Low on each flank of the exhibit lies a long, round-ended float. It is a dummy. You are designing its straight middle; the round ends and supports exist.

Along its axis from the front edge:
- at 0 and 800 mm an aluminium hemisphere, 360 mm outside diameter, continues the surface without a step;
- at 160 and 640 mm an aluminium saddle plate with a 180 mm radius holds it from the inboard side.

It carries only itself and the ends, but visitors' shoes and bags will knock it. The hull's mass budget allows 6 kg for this part. It is painted together with the hull in a bright colour, so joints must dress smooth. Two a year.

A plain cylinder, 360 mm outside and 800 mm long, is all the shape there is but for one small vent, so the wall is the real choice. At 2 mm it weighs π × 358 × 2 × 800 × 2.7e-6 = 4.9 kg. At 3 mm it would be 7.3 kg, over the 6 kg allowed. I take 2 mm 5052, which rolls without cracking and welds to the aluminium ends and saddles.

Tube of this diameter and wall isn't worth hunting for, and a pair doesn't justify tooling. A rectangle is laser cut, rolled until its edges nearly meet, about 0.3 mm apart, and welded along that seam. Turned to the underside, the seam is out of sight even before it is dressed.

There are no flanges. The ends butt on edge to edge, so the surface runs through under the paint.

The only hole is a 5 mm vent in the underside, 400 mm from the front edge and 30 mm beside the seam. The ends have none, so without it the last weld would shut the float tight, and the air it heats would blow out through the molten seam. The laser cuts the vent with the rectangle. It stays open, for the paint oven and for any later welding.

The part in OpenSCAD (millimetres):

```openscad
// Pod.

$fn = 360;

POD_R = 180;
POD_T = 2;
POD_Y = [400, 1200];
VENT_D = 5;     // diameter
VENT_Z = 400;   // from the front edge
VENT_OFF = 30;  // beside the seam; stays open
SIDES = [1, -1];

SEAM = 0.1;  // degrees that a rolled tube stays open for its weld
radius = POD_R;
thickness = POD_T;
length = POD_Y[1] - POD_Y[0];

function polar(r, angle) = [r * cos(angle), r * sin(angle)];

module pipe_section(r, wall) {
    difference() {
        circle(r);
        circle(r - wall);
    }
}

difference() {
    linear_extrude(length)
        difference() {
            pipe_section(radius, thickness);
            polygon([[0, 0], for (s = SIDES) polar(2 * radius, s * SEAM / 2)]);
        }
    rotate([0, 0, VENT_OFF / radius * 180 / PI])
        translate([radius, 0, VENT_Z])
            rotate([0, 90, 0])
                cylinder(d = VENT_D, h = 4 * thickness, center = true);
}
```
